This housing is the middle layer of an outdoor mini servo. It locates motor, gears and sensor and sheds the motor's 2.3 W. 3,000 a year. Millimetres from the centre of the servo's underside, y towards the output.

- Covers, 15x33.6, meet it at z 1.2 and 17.7. M1.6 screws on 11.6x30.2. Upper cover's round-ended room: 13.4x31.2. Lower cover's round-ended lip: 13.36x31.16, up to z 2.1. Seals: 0.5 cord.
- Motor: Ø12, y −7, z 3.2–14.3; Ø5 boss to 16; Ø2.95 pinion to 18; M1.6 screws at x ±4.4.
- Ø3 bushes: y −0.05, mouth z 16.7; y −6.45, mouth z 21, inside a Ø9.65/5.7 bell from z 18.15.
- Ø12 wheel: y −0.05, z 17–17.9.
- Output: y 8.4; Ø8x2 bearing from z 14.6; wheel from 19.55; Ø2 pin, radius 4.35, down to 17.05, stopped ±90° from +y at 1.4 N m.
- Sensor: on the output's axis, 9 square, z 9.8–13.4, Ø6.5 pilot; M1.6 screw at (3, 2.4) through its lug, 9 wide, to y 0.8, z 9.8–11.4.
- Board: 30.4x12.6, top z 2.9.
- Grommet: 6 wide, z 1.2–6.75, +y end.

Heat and accurate bores decide the material: 6061-T6, milled and anodised. The motor stands in a 12.02 mm bore. Six outside grooves add cooling surface; they are 0.2 mm deep all round and mostly 0.6 mm between the screws, leaving 0.89 mm beside the motor.

The second bush must stand above the motor pinion, so a 5.4 mm bridge carries it, with at least 0.15 mm to the bell. The bridge overhangs the 12 mm wheel, which therefore cannot drop straight in. I open a 12.2 mm well at y 1.8 and undercut the bridge, so the wheel is lowered and slid 1.85 mm home.

The stop pin runs in a 2.2 mm curved track. At stall it pushes with 1.4 / 0.00435 = 322 N on a face about 1.2 x 2.05 mm, or 130 MPa, which the alloy carries.

A lip 1.6 mm high centres the upper cover with 0.02 mm of play a side.

CAD program (FreeCAD, mm):

```python
"""Middle case."""

import math
import FreeCAD as App
import Part
from FreeCAD import Vector

WIDTH = 15
LENGTH = 33.6
CORNER_R = 1
COVER_Z = 1.2
SEAM_Z = 17.7
FIN_Z, FIN_PITCH, FINS, GROOVE_H = 3.5, 2.15, 6, 1.1
GROOVE_DEPTH, FLUTE_DEPTH, FLUTE_R = 0.2, 0.6, 4  # the grooves' two depths, and the radius of the deep cuts' cutter
FLUTE_RUN = (5, 23)  # straight length of the deep cuts: ends, flanks
ROOM_W, ROOM_L, LIP_PLAY, LIP_T, LIP_H = 13.4, 31.2, 0.02, 0.6, 1.6
REBATE_W = 0.38
REBATE_H = 0.65
REBATE_EDGE = 0.15
SCREW_PITCH = (11.6, 30.2)
SCREW_D = 1.6
SCREW_P = 0.35
SCREW_HOLE = 1.8
LEAD_IN, HALF_LEAD_IN, GAP = 0.3, 0.15, 0.1  # where walls are thin, each of the two parts has half of the lead-in
OUTPUT_Y, CENTRES = 8.4, (6.95, 6.4, 8.45)  # from the centre pin to the motor, the second gear and the output
CENTRE_Y = OUTPUT_Y - CENTRES[2]
MOTOR_Y, SECOND_Y = CENTRE_Y - CENTRES[0], CENTRE_Y - CENTRES[1]
REAM_STOCK, REAM_ROOM = 0.2, 0.5
BUSH_D = 3
BUSH_L = 1.8
BUSH_FLANGE_T = 0.3
FLOOR_Z, DECK_Z, UNDERCUT_H, BRIDGE_D, BRIDGE_Z = 16.7, 17.9, 1.5, 5.4, 21
PINION_ROOM_D, PINION_ROOM_Z = 3.3, 18.4
WELL_Y, BOSS_BORE = 1.8, 8.3  # the first wheel is lowered at WELL_Y and slid under the bridge
LIP_Z, DECK_W, ROOM_END = SEAM_Z + LIP_H, ROOM_W - 2 * LIP_T, (ROOM_L - ROOM_W) / 2
SEAT_L = BUSH_L - BUSH_FLANGE_T
LOWER_BEARING = (4, 8, 2)
LOWER_BEARING_Z = 14.6
STOP_D = 2
STOP_R = 4.35
TRACK_W = 2.2
TRAVEL = 90
MOTOR_D, MOTOR_L, MOTOR_BOSS_D, MOTOR_BOSS_L, MOTOR_Z, MOTOR_PLAY = 12, 12.8, 5, 1.7, 16, 0.02
MOTOR_SCREW_X = 4.4
MOTOR_SCREW_Z = 16.5
HEAD_ROOM_D = 3.3
POT_W = 9
POT_R = 2
POT_H = 3.6
POT_Z = 9.8
POT_PLAY = 0.1
POT_PILOT_D = 6.5
POT_LUG, POT_LUG_T, POT_TAP_L, POT_DRILL_L = (3, -6), 1.6, 3.1, 3.9
WALL, BAY_Y, BAY_R = 0.7, 0.3, 2.2
PAD_T = 0.3
BOARD_T = 0.8
BOARD_FLOAT = 0.15
MOTOR_SEAT_Z = MOTOR_Z - MOTOR_BOSS_L
BOARD_Z = MOTOR_Z - MOTOR_L - PAD_T - BOARD_T
LEDGE_Z = BOARD_Z + BOARD_T + BOARD_FLOAT
BAY_Z, POCKET_Z = POT_Z + POT_LUG_T, POT_Z + POT_H + POT_PLAY
POT_SCREW_AT = (POT_LUG[0], OUTPUT_Y + POT_LUG[1])
MOTOR_SCREWS = [(k * MOTOR_SCREW_X, MOTOR_Y) for k in (-1, 1)]
SLOT_W = 6
SLOT_Z = 6.75
SIZE = 60  # of cutting tools that reach past everything


def outline(*curves):
    """A face inside a closed chain of curves."""
    return Part.Face(Part.Wire([c.toShape() for c in curves]))


def rounded_plan(width, length, r):
    x, y = width / 2, length / 2
    c = r * (1 - math.sqrt(0.5))
    return outline(
        Part.LineSegment(Vector(r - x, -y, 0), Vector(x - r, -y, 0)),
        Part.Arc(Vector(x - r, -y, 0), Vector(x - c, c - y, 0), Vector(x, r - y, 0)),
        Part.LineSegment(Vector(x, r - y, 0), Vector(x, y - r, 0)),
        Part.Arc(Vector(x, y - r, 0), Vector(x - c, y - c, 0), Vector(x - r, y, 0)),
        Part.LineSegment(Vector(x - r, y, 0), Vector(r - x, y, 0)),
        Part.Arc(Vector(r - x, y, 0), Vector(c - x, y - c, 0), Vector(-x, y - r, 0)),
        Part.LineSegment(Vector(-x, y - r, 0), Vector(-x, r - y, 0)),
        Part.Arc(Vector(-x, r - y, 0), Vector(c - x, c - y, 0), Vector(r - x, -y, 0)),
    )


def case_plan(grow=0.0):
    return rounded_plan(WIDTH + 2 * grow, LENGTH + 2 * grow, CORNER_R + grow)


def slot_plan(start, end, width):
    """A slot with round ends about two centres."""
    a, b = Vector(start[0], start[1], 0), Vector(end[0], end[1], 0)
    along = (b - a) * (width / 2 / (b - a).Length)
    side = Vector(-along.y, along.x, 0)
    return outline(
        Part.LineSegment(a - side, b - side),
        Part.Arc(b - side, b + along, b + side),
        Part.LineSegment(b + side, a + side),
        Part.Arc(a + side, a - along, a - side),
    )


def room_plan(grow=0.0):
    """The sealed room, which passes inside the four screws."""
    return slot_plan((0, -ROOM_END), (0, ROOM_END), ROOM_W + 2 * grow)


def screw_places():
    return [(i * SCREW_PITCH[0] / 2, j * SCREW_PITCH[1] / 2) for i, j in ((-1, -1), (1, -1), (1, 1), (-1, 1))]


def track_end():
    """The angle from +y to the centre of the stop track's round end, which the pin meets at the end of its travel."""
    return TRAVEL - math.degrees((TRACK_W - STOP_D) / 2 / STOP_R)


def track_plan():
    end, half = math.radians(track_end()), TRACK_W / 2
    outer, inner = STOP_R + half, STOP_R - half

    def at(r, angle):
        return Vector(r * math.sin(angle), OUTPUT_Y + r * math.cos(angle), 0)

    def tip(k):
        return at(STOP_R, k * end) + Vector(k * half * math.cos(end), -half * math.sin(end), 0)

    return outline(
        Part.Arc(at(outer, end), at(outer, 0), at(outer, -end)),
        Part.Arc(at(outer, -end), tip(-1), at(inner, -end)),
        Part.Arc(at(inner, -end), at(inner, 0), at(inner, end)),
        Part.Arc(at(inner, end), tip(1), at(outer, end)),
    )


def bay_plan():
    """The room for sensor, board parts and wires."""
    x = ROOM_W / 2 - WALL
    c = BAY_R * (1 - math.sqrt(0.5))
    return outline(
        Part.LineSegment(Vector(BAY_R - x, BAY_Y, 0), Vector(x - BAY_R, BAY_Y, 0)),
        Part.Arc(Vector(x - BAY_R, BAY_Y, 0), Vector(x - c, BAY_Y + c, 0), Vector(x, BAY_Y + BAY_R, 0)),
        Part.LineSegment(Vector(x, BAY_Y + BAY_R, 0), Vector(x, ROOM_END, 0)),
        Part.Arc(Vector(x, ROOM_END, 0), Vector(0, ROOM_END + x, 0), Vector(-x, ROOM_END, 0)),
        Part.LineSegment(Vector(-x, ROOM_END, 0), Vector(-x, BAY_Y + BAY_R, 0)),
        Part.Arc(Vector(-x, BAY_Y + BAY_R, 0), Vector(c - x, BAY_Y + c, 0), Vector(BAY_R - x, BAY_Y, 0)),
    )


def pot_plan(grow=0.0):
    return rounded_plan(POT_W + 2 * grow, POT_W + 2 * grow, POT_R + grow)


def flutes(fin):
    """Both ends of the cutter's path for each deep cut of one groove; the grommet takes the place of two."""
    x, y = WIDTH / 2 - FLUTE_DEPTH + FLUTE_R, LENGTH / 2 - FLUTE_DEPTH + FLUTE_R
    end, flank = FLUTE_RUN[0] / 2, FLUTE_RUN[1] / 2
    paths = [((-x, -flank), (-x, flank)), ((-end, y), (end, y)), ((x, flank), (x, -flank)), ((end, -y), (-end, -y))]
    return [p for p in paths if p[0][1] != y or FIN_Z + fin * FIN_PITCH > SLOT_Z]


def bore(x, y, d, z0, z1, lead_in=0.0):
    """The tools for a round hole from its mouth at z0 to z1."""
    mouth, way = Vector(x, y, z0), Vector(0, 0, z1 - z0)
    tools = [Part.makeCylinder(d / 2, abs(z1 - z0), mouth, way)]
    if lead_in:
        tools.append(Part.makeCone(d / 2 + lead_in, d / 2, lead_in, mouth, way))
    return tools


def block(plan, z0, z1):
    """A plan as a solid between two heights."""
    return plan.translated(Vector(0, 0, z0)).extrude(Vector(0, 0, z1 - z0))


def rebate(z):
    """The room for a case ring above a seam, with its lead-in."""
    mouth = room_plan(REBATE_W + REBATE_EDGE).OuterWire.translated(Vector(0, 0, z))
    throat = room_plan(REBATE_W).OuterWire.translated(Vector(0, 0, z + REBATE_EDGE))
    return [block(room_plan(REBATE_W), z, z + REBATE_H), Part.makeLoft([mouth, throat], True, True)]


def bush_seat(y, z, way):
    """The tools for a reamed seat, and the room beyond it for the reamer's lead."""
    seat = bore(0, y, BUSH_D, z, z + way * SEAT_L, HALF_LEAD_IN)
    return seat + bore(0, y, BUSH_D - REAM_STOCK, z, z + way * (SEAT_L + REAM_ROOM))


def deck_seats():
    """Place and mouth of the seats for the two lower bushes."""
    return [(CENTRE_Y, FLOOR_Z), (SECOND_Y, BRIDGE_Z)]


def cut_all(shape, tools):
    for tool in tools:
        shape = shape.cut(tool)
    return shape.removeSplitter()


case = block(case_plan(), COVER_Z, SEAM_Z)

# Cooling grooves: shallow all round, deep between the screws
for fin in range(FINS):
    z = FIN_Z + fin * FIN_PITCH
    core = block(case_plan(-GROOVE_DEPTH), z, z + GROOVE_H)
    for a, b in flutes(fin):
        core = core.cut(block(slot_plan(a, b, 2 * FLUTE_R), z, z + GROOVE_H))
    groove = Part.makeBox(SIZE, SIZE, GROOVE_H, Vector(-SIZE / 2, -SIZE / 2, z)).cut(core)
    case = case.cut(groove)

# Lip, deck, the bridge that carries the second gear over the motor pinion, and the output's boss with its stop track
lip = block(room_plan(-LIP_PLAY), SEAM_Z, LIP_Z)
lip = lip.makeChamfer(LEAD_IN, [e for e in lip.Edges if e.CenterOfMass.z > LIP_Z - 0.01])
case = case.fuse(lip).removeSplitter()
case = case.cut(block(slot_plan((0, -ROOM_END), (0, WELL_Y), DECK_W), DECK_Z, LIP_Z))
bridge = Part.makeCylinder(BRIDGE_D / 2, BRIDGE_Z - DECK_Z, Vector(0, SECOND_Y, DECK_Z))
case = case.fuse(bridge).removeSplitter()

cuts = [block(slot_plan((0, CENTRE_Y), (0, WELL_Y), DECK_W), FLOOR_Z, FLOOR_Z + UNDERCUT_H)]
cuts += bore(0, WELL_Y, DECK_W, BRIDGE_Z, FLOOR_Z)
cuts += bore(0, OUTPUT_Y, BOSS_BORE, LIP_Z, FLOOR_Z)
cuts.append(block(track_plan(), FLOOR_Z, LIP_Z))
for y, z in deck_seats():
    cuts += bush_seat(y, z, -1)
cuts += bore(0, OUTPUT_Y, LOWER_BEARING[1], FLOOR_Z, LOWER_BEARING_Z, HALF_LEAD_IN)
for x, y in MOTOR_SCREWS:
    cuts += bore(x, y, HEAD_ROOM_D, DECK_Z, MOTOR_SCREW_Z)
    cuts += bore(x, y, SCREW_HOLE, MOTOR_SCREW_Z, MOTOR_SEAT_Z)
case = cut_all(case, cuts)

# From below: seal rebate, board recess, motor bore, sensor bay and grommet slot
cuts = rebate(COVER_Z)
cuts.append(block(room_plan(), COVER_Z, LEDGE_Z))
cuts += bore(0, MOTOR_Y, MOTOR_D + MOTOR_PLAY, LEDGE_Z, MOTOR_SEAT_Z, LEAD_IN)
cuts += bore(0, MOTOR_Y, MOTOR_BOSS_D + 2 * GAP, MOTOR_SEAT_Z, MOTOR_Z + GAP)
cuts += bore(0, MOTOR_Y, PINION_ROOM_D, MOTOR_Z, PINION_ROOM_Z)
cuts.append(block(bay_plan(), LEDGE_Z, BAY_Z))
cuts.append(block(pot_plan(POT_PLAY).translated(Vector(0, OUTPUT_Y, 0)), BAY_Z, POCKET_Z))
cuts += bore(0, OUTPUT_Y, POT_PILOT_D, POCKET_Z, FLOOR_Z, LEAD_IN)
cuts += bore(*POT_SCREW_AT, SCREW_D, BAY_Z, BAY_Z + POT_TAP_L)
cuts += bore(*POT_SCREW_AT, SCREW_D - SCREW_P, BAY_Z, BAY_Z + POT_DRILL_L)
cuts.append(Part.makeBox(SLOT_W, 2 * SLOT_W, SLOT_Z - COVER_Z, Vector(-SLOT_W / 2, LENGTH / 2 - SLOT_W, COVER_Z)))
for x, y in screw_places():
    cuts += bore(x, y, SCREW_HOLE, COVER_Z, SEAM_Z)
case = cut_all(case, cuts)

result = case
Part.show(result)
```
